Design the blue badge on the belly of a small toy robot. With the floor under the neck as datum (x sideways, y backward, z up, in mm), it sits on a domed chest 32 wide and 14 deep, which has two 1.6 holes at x = ±2.4, z = 25; a breastplate frames it, with edges at x = ±9.5 at z = 24.3, ±5.6 at z = 29.5 and ±2.9 at z = 35.5, and the robot's rocking feet come up to z = 19.5 below it. It carries no load beyond a child's fingernails and the toy standards' pull test, and 200,000 are needed a year.

A strip of chest should show all round, or the badge will merge with the breastplate. I therefore give it six corners that follow the frame: 10.8 mm wide at z = 21.7, 13.2 at z = 25.1, and narrowing to 2.8 at z = 33.2. The gap to the breastplate is then about 1.5 mm or more, and the lower edge stays 2 mm above the feet.

It is moulded in blue ABS, 1.05 mm thick, with its back curved like the chest and 0.05 mm off it for cement. Two 1.55 mm pegs fill the holes. One peg would let the badge turn before the cement sets; two hold it upright. The outer edge is rounded by 0.4 mm, so a fingernail finds little to lift.

CAD program (CadQuery, mm):

```python
"""Belly badge."""

import math
import cadquery as cq


class Skin:
    """A dome on the plane y = 0."""

    def __init__(self, half, depth, full, apex):
        self.half = half  # its outline for x >= 0, from bottom to top, as (x, z)
        self.depth = depth  # how far it rises along y
        self.full = full  # 2 is an ellipsoid, 5 a cushion
        self.apex = apex  # height of its crown


DRAFT = 0.6
SHELL_DRAFT = 1.5
CEMENT = 0.05  # gap of a cemented face
TRIM = 1.05
TORSO_HALF = ((0, 15.6), (6, 16.2), (11, 19), (14.4, 24), (16, 30), (15.7, 35.5), (14.3, 40.5), (12.2, 43.6), (7.5, 44.7), (0, 44.8))
CHESTS = {"blue": Skin(TORSO_HALF, -14, 2.4, 30)}
BADGE_HALF = ((5.4, 21.7), (6.6, 25.1), (1.4, 33.2))
BADGE_R = 0.5  # corner radius of the badge outline
BADGE_PEGS = ((-2.4, 25), (2.4, 25))
PEG_D = 1.6


def sin(degrees):
    return math.sin(math.radians(degrees))


def both(half):
    """A half outline and its mirror image."""
    return [*half, *((-x, z) for x, z in reversed(half) if x)]


def inset(points, by):
    """A counterclockwise outline with its sides moved inwards."""
    out = []
    for a, b, c in zip([points[-1], *points], points, [*points[1:], points[0]]):
        come = cq.Vector(b[0] - a[0], b[1] - a[1]).normalized()
        go = cq.Vector(c[0] - b[0], c[1] - b[1]).normalized()
        shift = by / (1 + come.dot(go))
        out.append((b[0] - (come.y + go.y) * shift, b[1] + (come.x + go.x) * shift))
    return out


def loop(points, y):
    """A smooth closed curve through the points."""
    spots = [cq.Vector(x, y, z) for x, z in points]
    way = (spots[1] - spots[-1]).normalized()
    edge = cq.Edge.makeSpline([*spots, spots[0]], tangents=[way, way], scale=False)
    return cq.Wire.assembleEdges([edge])


def swell(skin, grow, rise):
    """How large the dome's section is at this share of its depth."""
    lean = sin(SHELL_DRAFT) * (abs(skin.depth) + grow) / min(max(p[0] for p in skin.half), skin.half[-1][1] - skin.apex, skin.apex - skin.half[0][1])
    return max(1 - rise ** skin.full, 0) ** (1 / skin.full) * (1 - lean * rise)


def section(skin, grow, y):
    size = swell(skin, grow, abs(y) / (abs(skin.depth) + grow))
    return [(x * size, skin.apex + (z - skin.apex) * size) for x, z in inset(both(skin.half), -grow)]


def dome(skin, grow=0):
    """The skin as a solid, grown or shrunk by a wall: a loft through sections at even steps."""
    depth, width = abs(skin.depth) + grow, max(p[0] for p in skin.half)
    rises = [r for k in range(4000) if swell(skin, grow, r := 1 - (1 - k / 4000) ** skin.full) > 0.05]
    line = [(r * depth, swell(skin, grow, r) * width) for r in rises]
    run = [0]
    for a, b in zip(line, line[1:]):
        run.append(run[-1] + math.dist(a, b))
    count = 12
    heights = []
    for k in range(count + 1):
        reach = run[-1] * k / count + 1e-9
        height = max(p[0] for p, length in zip(line, run) if length <= reach)
        heights.append(math.copysign(height, skin.depth))
    return cq.Solid.makeLoft([loop(section(skin, grow, y), y) for y in heights])


def surface(skin, x, z):
    """The y of the skin at x, z."""
    ray = cq.Edge.makeLine(cq.Vector(x, skin.depth / 2, z), cq.Vector(x, skin.depth * 2, z))
    return min(v.Y for v in ray.intersect(dome(skin)).Vertices())


def pad(skin, outline, edge, thick=TRIM):
    """What an outline cuts from the grown skin, with its outer edge rounded; less the skin, it is a badge."""
    points = inset(outline, -0.2)
    profile = cq.Sketch().polygon([*points, points[0]]).vertices().fillet(BADGE_R + 0.2)
    cut = (
        cq.Workplane("XZ", origin=(0, 1, 0))
        .placeSketch(profile)
        .extrude(1 - (skin.depth - thick - 1), taper=DRAFT)
        .intersect(cq.Workplane(obj=dome(skin, thick + CEMENT)))
    )
    # the large face that looks forward
    front = max(cut.faces().vals(), key=lambda f: -f.Center().y * f.Area())
    return cut.newObject(front.outerWire().Edges()).fillet(edge)


def peg(skin, x, z, d=PEG_D - CEMENT):
    """A pin rooted in the badge, with a tapered tip."""
    r = d / 2
    tip = r - 0.3 * sin(45)
    return (
        cq.Workplane("XY", origin=(x, surface(skin, x, z), z))
        .polyline([(0, -0.6), (r, -0.6), (r, 1.6), (tip, 1.9), (0, 1.9)])
        .close()
        .revolve(360, (0, 0, 0), (0, 1, 0))
    )


skin = CHESTS["blue"]
badge = pad(skin, both(BADGE_HALF), edge=0.4).cut(cq.Workplane(obj=dome(skin, CEMENT)))
for x, z in BADGE_PEGS:
    badge = badge.union(peg(skin, x, z))

result = badge
```
